Fixed to a satellite's wall, this part carries one of the two hinges of a solar panel that swings down 90 degrees once in orbit, driven by a spring of 76 N mm stowed and 27 N mm open; launch puts 40 N on it along the wall, and eight are needed a year. From the middle of the 2.96 mm pin, seen from outside, the wall lies 16 mm behind, with M3 threads 25.5 mm straight up and at 16.5 mm right, 7 mm up; the moving half is 13.8 mm wide over its bushes. The open panel's upper face lies 11 mm below the pin and reaches 14 mm behind it, its angle must be adjustable, and the spring, 8.5 mm across, lies round the pin's line from 12 to 26 mm right, with a straight 1 mm leg pointing at the wall 26.3 mm right and 3.7 mm below the pin.

Pin, stop and spring all need a fixed place relative to each other, so one milled piece of 6061-T6 holds them.

Two 2 mm cheeks stand 14 mm apart, which leaves the moving half 0.2 mm of play. They taper from an 11 mm eye up to a 3 mm back plate, where the upper screw sits. A wing to the right takes the other screw.

Along the foot, out to 36 mm, a shelf 9 mm deep ends 7 mm behind the pin, 2.75 mm clear of the coil. A 1.2 mm hole through it takes the spring's leg. An M3 thread runs down through the shelf, 30 mm right and 11 mm behind the pin. Its set screw presses on the panel's inner edge and sets the open angle; 27 N mm / 11 mm is only 2.5 N.

The knock of opening is larger, so a heel reaches down to 0.3 mm above the panel and takes it off the screw. A thin rail runs 45 mm to the left.

The part in CadQuery (millimetres):

```python
"""Left hinge bracket, from the middle of its pin: seen from outside, X runs right, Y up and Z out from the wall."""

from math import acos, atan2, cos, hypot, sin
import cadquery as cq

CLEAR = {2: 2.4, 2.5: 2.9, 3: 3.4, 4: 4.5, 5: 5.5}
R_SMALL = 3.2
WALL_IN = 139
WALL_T = 10
WALL_OUT = WALL_IN + WALL_T
PIN_R = 165
PIN_V = 11
HINGE_BACK = WALL_OUT - PIN_R
HINGE_W, HINGE_CHEEK, HINGE_PLATE, HINGE_TOP, HINGE_EYE = 18, 2, 3, 31, 5.5
HINGE_SCREWS = [(0, 25.5), (-16.5, 7)]
HINGE_WING = (-23, 13)
HINGE_SHELF = (-36, 3.5, -7)
HINGE_RAIL = (45, 1.5)
STOP_AT = (-30, -11)
HEEL_GAP, HEEL_T = 0.3, 5  # a heel under the bracket takes a knock off the stop screw
PIN_D = 3
HINGE_WIRE = 1
HINGE_COIL_R = 3.75
HINGE_PITCH = 1.2
HINGE_TURNS = 12
HINGE_DROOP = 20
HINGE_COIL_AT = 12
LEG_HOLE = 1.2


def outline(*corners):
    """A flat shape through corners (x, y) or (x, y, radius)."""
    points = [c[:2] for c in corners]
    shape = cq.Sketch().polygon(points + points[:1])
    for c in corners:
        if len(c) == 3:
            corner = cq.selectors.NearestToPointSelector((c[0], c[1], 0))
            shape = shape.vertices(corner).fillet(c[2]).reset()
    return shape


def touch(point, r, side):
    """Where a line from the point touches a circle about the origin."""
    angle = atan2(point[1], point[0]) + side * acos(r / hypot(*point))
    return r * cos(angle), r * sin(angle)


ACROSS = cq.Plane(origin=(0, 0, 0), xDir=(0, 0, 1), normal=(-1, 0, 0))  # sketches in (out from the wall, up), looking along the pin
HINGE_SWEEP = 360 * HINGE_TURNS - HINGE_DROOP


def hinge_leg_at(hand):
    """Both hands take the same spring, so its fixed leg lies next to the cheek on one, and at the coil's far end on the other."""
    return -HINGE_COIL_AT - (hand < 0) * HINGE_PITCH * HINGE_SWEEP / 360


def hinge_bracket(hand):
    """The fixed half, about its pin: two cheeks on a plate, to one side a wing and a shelf for the stop screw and the spring, and to the other a rail."""
    half, face, (rail, rail_t) = HINGE_W / 2, HINGE_BACK + HINGE_PLATE, HINGE_RAIL
    (wing, wing_top), (shelf, shelf_top, shelf_face), peak = HINGE_WING, HINGE_SHELF, (face + 1, HINGE_TOP)

    cheeks = (
        cq.Workplane(ACROSS)
        .moveTo(HINGE_BACK, -HINGE_EYE)
        .lineTo(0, -HINGE_EYE)
        .threePointArc((HINGE_EYE, 0), touch(peak, HINGE_EYE, -1))
        .lineTo(*peak)
        .lineTo(HINGE_BACK, HINGE_TOP)
        .close()
        .extrude(half, both=True)
    )

    def on_wall(thickness, *corners):
        return cq.Workplane("XY", origin=(0, 0, HINGE_BACK)).placeSketch(outline(*corners)).extrude(thickness)

    plate = on_wall(
        HINGE_PLATE,
        (0, -HINGE_EYE), (shelf, -HINGE_EYE), (shelf, shelf_top), (wing, shelf_top, R_SMALL),
        (wing, wing_top, R_SMALL), (-half, wing_top, R_SMALL), (-half, HINGE_TOP), (0, HINGE_TOP),
    )
    stop_shelf = on_wall(
        shelf_face - HINGE_BACK,
        (0, -HINGE_EYE), (shelf, -HINGE_EYE), (shelf, shelf_top),
        (-half, shelf_top, R_SMALL), (-half, wing_top), (0, wing_top),
    )
    side_rail = on_wall(
        shelf_face - HINGE_BACK,
        (0, -HINGE_EYE), (half, -HINGE_EYE), (half, shelf_top - rail_t, R_SMALL), (rail, shelf_top - rail_t),
        (rail, shelf_top), (half, shelf_top, R_SMALL), (half, wing_top), (0, wing_top),
    )
    heel = on_wall(
        HEEL_T,
        (half, 0), (half, HEEL_GAP - PIN_V), (-half, HEEL_GAP - PIN_V),
        (-half, -HINGE_EYE, R_SMALL), (-HINGE_W, -HINGE_EYE), (-HINGE_W, 0),
    )

    gap = (
        cq.Workplane("XY", origin=(0, 0, face))
        .rect(HINGE_W - 2 * HINGE_CHEEK, 3 * HINGE_TOP)
        .extrude(HINGE_TOP)
    )
    pin_hole = cq.Workplane("YZ").circle(PIN_D / 2).extrude(half, both=True)
    screw_holes = (
        cq.Workplane("XY", origin=(0, 0, HINGE_BACK))
        .pushPoints(HINGE_SCREWS)
        .circle(CLEAR[3] / 2)
        .extrude(HINGE_PLATE)
    )
    stop_hole = (
        cq.Workplane("XZ", origin=(STOP_AT[0], shelf_top, STOP_AT[1]))
        .circle(3 / 2)
        .extrude(shelf_top + HINGE_EYE)
    )
    leg_hole = (
        cq.Workplane("XY", origin=(hinge_leg_at(hand), (LEG_HOLE - HINGE_WIRE) / 2 - HINGE_COIL_R, HINGE_BACK))
        .circle(LEG_HOLE / 2)
        .extrude(shelf_face - HINGE_BACK)
    )

    return (
        cheeks.union(plate)
        .union(stop_shelf)
        .union(side_rail)
        .union(heel)
        .cut(gap)
        .cut(pin_hole)
        .cut(screw_holes)
        .cut(stop_hole)
        .cut(leg_hole)
    )


result = hinge_bracket(-1).mirror("YZ")
```
